A camera's head hangs on one end of this hollow part. x runs from the pan axis toward the arm, and angles about the tilt axis start at the rear. Two 12 x 24 x 6 bearings carry it from x = 40.9 to 54.9, followed by a wave washer 0.7 mm high and a DIN 471 ring 12 x 1. A pulley with a 14.2 mm bore seats at x = 36, facing the arm, with M2.5 screws at 80, 180 and 280° and 2.5 mm dowels at 130 and 230°, all at radius 9.5. The lens plate, 3 mm thick, stands 5.5 behind the axis, with M3 screws in reamed 4.6 mm holes at x = 25.3, 7.7 above and below; it may roll 0.15° at most. A trim ring with a 24.7 mm bore slides on from the head's end and must stop at x = 35; what shows beyond it should look dark. A 1.9 mm harness with a 7.4 mm plug passes through and leaves rearward. A fixed cable guide covers the arm's end from x = 58.1, and its tube, up to 8.2 mm across, stands in the bore as far as x = 48. Loads: 100 N at x = −2 and 6.6 N m of torque; 20,000 a year.

The bearing journal sets the strength. With 12 mm outside and a 9 mm bore, which leaves the cable guide 0.4 mm all round, 100 N at 45.9 mm from the inner bearing's middle gives 4590/116 mm³ = 40 MPa. That is easy for 6061-T6, so the shaft is turned from bar, then milled and drilled. Black anodising darkens the visible collar.

The head's end is a 24.5 mm drum that the trim ring slides over. A 26.5 mm collar from x = 35.05 to 36 stops the ring on one side and seats the pulley on the other. The torque stays in this thick end: two dowels, 14.6 mm apart, take 6600/14.6 = 450 N each.

A flat, 5.5 mm from the axis, carries the lens plate. Round each screw a spigot of 4.56 mm, 1.5 high, enters the reamed hole; the play of 0.04 over 15.4 mm allows 0.15° of roll. A 5 mm slot in the flat opens the bore for the harness.

CAD program (FreeCAD, mm):

```python
"""Tilt shaft. The brief's x is z here; x runs to the rear and y up."""

import math
import FreeCAD as App
import Part
from FreeCAD import Vector

DOWEL_D = 2.5
DOWEL_GRIP = 0.02
SIDE_BOSS_X = 35
NECK_D = 26.5  # the dark collar between trim ring and arm
SHAFT_PLAY = 0.02
WAVE = 0.7  # fitted height of the wave washers
TILT_BEARING = (12, 15.8, 20.6, 24, 6)  # 6901
TILT_SEAT, TILT_SPACER = 40.9, 2
TILT_HUB_END = TILT_SEAT + 2 * TILT_BEARING[4] + TILT_SPACER
DRUM_D, DRUM_END, NECK_END, SHAFT_END, SHAFT_BORE = 24.5, 21.6, 36, 57.8, 9
DRUM_FLAT, FLAT_END, CABLE_SLOT = 5.5, 31.2, (5, 29.5)  # the lens plate's seat on the shaft; width and end of the harness slot
CRADLE_SCREWS = [(25.3, -7.7), (25.3, 7.7)]  # along the tilt axis, and height over it
CRADLE_BORE, CRADLE_PLAY, CRADLE_SPIGOT_L = 4.6, 0.04, 1.5  # a spigot round each screw enters a reamed hole of the lens plate, so that the head can't roll
TILT_PULLEY_SCREWS = [(9.5 * math.cos(a), 9.5 * math.sin(a)) for a in (math.radians(k) for k in (80, 180, 280))]  # uneven, so that the pulley fits only one way round
TILT_PULLEY_DOWELS = [(9.5 * math.cos(a), 9.5 * math.sin(a)) for a in (math.radians(k) for k in (130, 230))]
TILT_CIRCLIP = (11.5, 1, 1.8, 3.3, 3.3)  # DIN 471 12 x 1


def turned(profile):
    """A solid of revolution about z from (r, z) points."""
    points = [Vector(r, 0, z) for r, z in profile]
    face = Part.Face(Part.makePolygon(points + points[:1]))
    return face.revolve(Vector(0, 0, 0), Vector(0, 0, 1), 360)


def rod(d, z0, z1, at=(0, 0)):
    return Part.makeCylinder(d / 2, z1 - z0, Vector(at[0], at[1], z0))


def shaft_profile(end, bore, d, groove, clip, shoulder, lead=0.4):
    """A hollow shaft from its free end to its shoulder, with the circlip's groove from clip[0] to clip[1]."""
    way = math.copysign(1, shoulder - end)
    return [(bore / 2 + 0.4, end), (d / 2 - lead, end), (d / 2, end + lead * way), (d / 2, clip[0]), (groove / 2, clip[0]), (groove / 2, clip[1]), (d / 2, clip[1]), (d / 2, shoulder)]


DOWEL_HOLE = 7.2
TILT_GROOVE = (TILT_HUB_END + WAVE + TILT_CIRCLIP[1], TILT_HUB_END + WAVE - 0.1)
SHAFT_PILOT = 14
SHAFT_LEAD = 0.2
SHAFT_PROFILE = shaft_profile(SHAFT_END, SHAFT_BORE, TILT_BEARING[0] - SHAFT_PLAY, TILT_CIRCLIP[0], TILT_GROOVE, TILT_SEAT, SHAFT_LEAD) + [
    (SHAFT_PILOT / 2 - 0.3, TILT_SEAT), (SHAFT_PILOT / 2, TILT_SEAT - 0.3), (SHAFT_PILOT / 2, NECK_END), (NECK_D / 2, NECK_END), (NECK_D / 2, SIDE_BOSS_X + 0.05), (DRUM_D / 2, SIDE_BOSS_X + 0.05),
    (DRUM_D / 2, DRUM_END + 0.4), (DRUM_D / 2 - 0.4, DRUM_END), (SHAFT_BORE / 2 + 0.4, DRUM_END), (SHAFT_BORE / 2, DRUM_END + 0.4), (SHAFT_BORE / 2, SHAFT_END - 0.4)]
TILT_PULLEY_HOLE, CRADLE_HOLE = 7.6, 9

wide, end = CABLE_SLOT
shaft = turned(SHAFT_PROFILE)
shaft = shaft.cut(Part.makeBox(20 - DRUM_FLAT, 40, FLAT_END, Vector(DRUM_FLAT, -20, 0)))

# the harness leaves the bore here
left, right = Vector(0, -wide / 2, end - wide / 2), Vector(0, wide / 2, end - wide / 2)
sides = Part.makePolygon([right, Vector(0, wide / 2, end - 20), Vector(0, -wide / 2, end - 20), left])
arc = Part.Arc(left, Vector(0, 0, end), right).toShape()
slot = Part.Face(Part.Wire(sides.Edges + [arc]))
shaft = shaft.cut(slot.extrude(Vector(DRUM_FLAT, 0, 0)))

for along, up in CRADLE_SCREWS:
    spigot = Part.makeCylinder((CRADLE_BORE - CRADLE_PLAY) / 2, CRADLE_SPIGOT_L, Vector(DRUM_FLAT, up, along), Vector(1, 0, 0))
    hole = Part.makeCylinder(3 / 2, CRADLE_HOLE + CRADLE_SPIGOT_L, Vector(DRUM_FLAT - CRADLE_HOLE, up, along), Vector(1, 0, 0))
    shaft = shaft.fuse(spigot).removeSplitter().cut(hole)

for at in TILT_PULLEY_DOWELS:
    shaft = shaft.cut(rod(DOWEL_D - DOWEL_GRIP, NECK_END - DOWEL_HOLE, NECK_END, at))
for at in TILT_PULLEY_SCREWS:
    shaft = shaft.cut(rod(2.5, NECK_END - TILT_PULLEY_HOLE, NECK_END, at))

result = shaft.removeSplitter()
Part.show(result)
```
